On a cart's wheel set, an upright hydraulic cylinder slides 35 mm up and down on a standing rod, and the cap on its top must guide the rod, turn the cylinder with it and end the stroke. The rod is 128 mm across its four chromed flats, with corners turned to 156 mm; steering puts 3,550 N m through it, 7,100 at peak. The cylinder's top face measures 290 by 230 mm and has a mouth 174 mm wide and 6 mm deep over its 160 mm bore; the 159 mm piston must stop level with the mouth's floor, against 200 bar, and at the other end of travel 46 mm are free above the top face. Grease arrives by a 4 mm line for each flat, grit is about, which a 4 mm felt wiper glued on the cap's top must keep out, and 72 caps are needed a year.

At 200 bar the piston strikes with 402 kN, and only four segments of its rim, about 3,300 mm², meet the cap round the square hole. That is 122 MPa, which ductile iron bears, and its graphite also suits a greased slide against chrome.

The cap is turned from continuous-cast bar, with a 6 mm spigot that centres in the cylinder's mouth and stops the piston. The square hole is then milled with 0.1 mm of play. A boss raises the guide to 44 mm in all and carries the wiper, which closes the gaps of 4 mm at the rod's corners. The cap stands 38 mm above the cylinder, and 42 with the wiper, within the 46 that are free.

Twelve M12 screws on a 198 mm circle share the blow at 34 kN each. Tightened to 50 kN, they also hold 8.9 kN m by friction (at 0.15), more than the steering's peak while the piston is off its stop. Two 12 mm dowels fix the angle and back them up. Four drilled ways, threaded M10 x 1 at the rim, bring grease to the middle of each flat.

CAD program (OpenSCAD, mm):

```openscad
// Guide cap. Guides the rod's flats, and stops the piston against the pump's full pressure.

$fn = 96;
eps = 0.01;

CLEAR_12 = 13.5;
LEAD_IN = 1;  // chamfer at the mouth of a fit
STROKE = 35;
PISTON_H = 176;
PISTON_Z = 213;
ROD_AF = 128;
ROD_CORNER_R = 20;
ROD_PLAY = 0.1;
BARREL_Z = 160;
BARREL_H = 270;
BARREL_TOP = BARREL_Z + BARREL_H;
BARREL_MOUTH_D = 174;
GUIDE_D = 226;
GUIDE_H = 38;
GUIDE_FLANGE = 25;
GUIDE_BOSS_D = 176;
GUIDE_PCD = 198;
GUIDE_SCREWS = 12;
GUIDE_GREASE_Z = 12;
GUIDE_SPIGOT = BARREL_TOP - (PISTON_Z + PISTON_H + STROKE);
NIPPLE_D = 10;
NIPPLE_THREAD = 10;
DOWEL_D = 12;

CAP_DOWEL_D = DOWEL_D + 0.03;
GUIDE_SPIGOT_D = BARREL_MOUTH_D - 0.06;


module ring_of(pcd, count, start = 0) {
    for (k = [0 : count - 1])
        rotate([0, 0, start + k * 360 / count])
            translate([pcd / 2, 0, 0])
                children();
}

// Half a section, as [diameter, z], revolved about Z.
module lathe(points) {
    rotate_extrude($fn = 360)
        polygon([for (p = points) [p[0] / 2, p[1]]]);
}

// The rod's rounded square; r1 and r2 are the corner radii at the bottom and top.
module rod_prism(h, r1, r2) {
    c = (ROD_AF + ROD_PLAY) / 2 - ROD_CORNER_R;
    hull()
        for (x = [-c, c], y = [-c, c])
            translate([x, y, 0])
                cylinder(h = h, r1 = r1, r2 = r2);
}

module through_hole(d) {
    translate([0, 0, -GUIDE_SPIGOT - eps])
        cylinder(h = GUIDE_SPIGOT + GUIDE_H + 2 * eps, d = d);
}

// Runs inwards from the rim.
module port(d, depth) {
    translate([GUIDE_D / 2 - depth, 0, GUIDE_GREASE_Z])
        rotate([0, 90, 0])
            cylinder(h = depth + eps, d = d);
}

difference() {
    lathe([
        [0, -GUIDE_SPIGOT],
        [GUIDE_SPIGOT_D - 1, -GUIDE_SPIGOT],
        [GUIDE_SPIGOT_D, 0.5 - GUIDE_SPIGOT],
        [GUIDE_SPIGOT_D, 0],
        [GUIDE_D, 0],
        [GUIDE_D, GUIDE_FLANGE - 1],
        [GUIDE_D - 2, GUIDE_FLANGE],
        [GUIDE_BOSS_D, GUIDE_FLANGE],
        [GUIDE_BOSS_D, GUIDE_H - 1],
        [GUIDE_BOSS_D - 2, GUIDE_H],
        [0, GUIDE_H]
    ]);

    translate([0, 0, -GUIDE_SPIGOT - eps])
        rod_prism(GUIDE_SPIGOT + GUIDE_H + 2 * eps, ROD_CORNER_R, ROD_CORNER_R);
    translate([0, 0, -GUIDE_SPIGOT - eps])
        rod_prism(LEAD_IN + 2 * eps, ROD_CORNER_R + LEAD_IN + eps, ROD_CORNER_R - eps);

    ring_of(GUIDE_PCD, GUIDE_SCREWS, 180 / GUIDE_SCREWS)
        through_hole(CLEAR_12);
    ring_of(GUIDE_PCD, 2, 60)
        through_hole(CAP_DOWEL_D);

    // grease ways to the rod's flats
    for (k = [0 : 3])
        rotate([0, 0, 90 * k]) {
            port(NIPPLE_D - 1, GUIDE_D / 2);
            port(NIPPLE_D, NIPPLE_THREAD);
        }
}
```
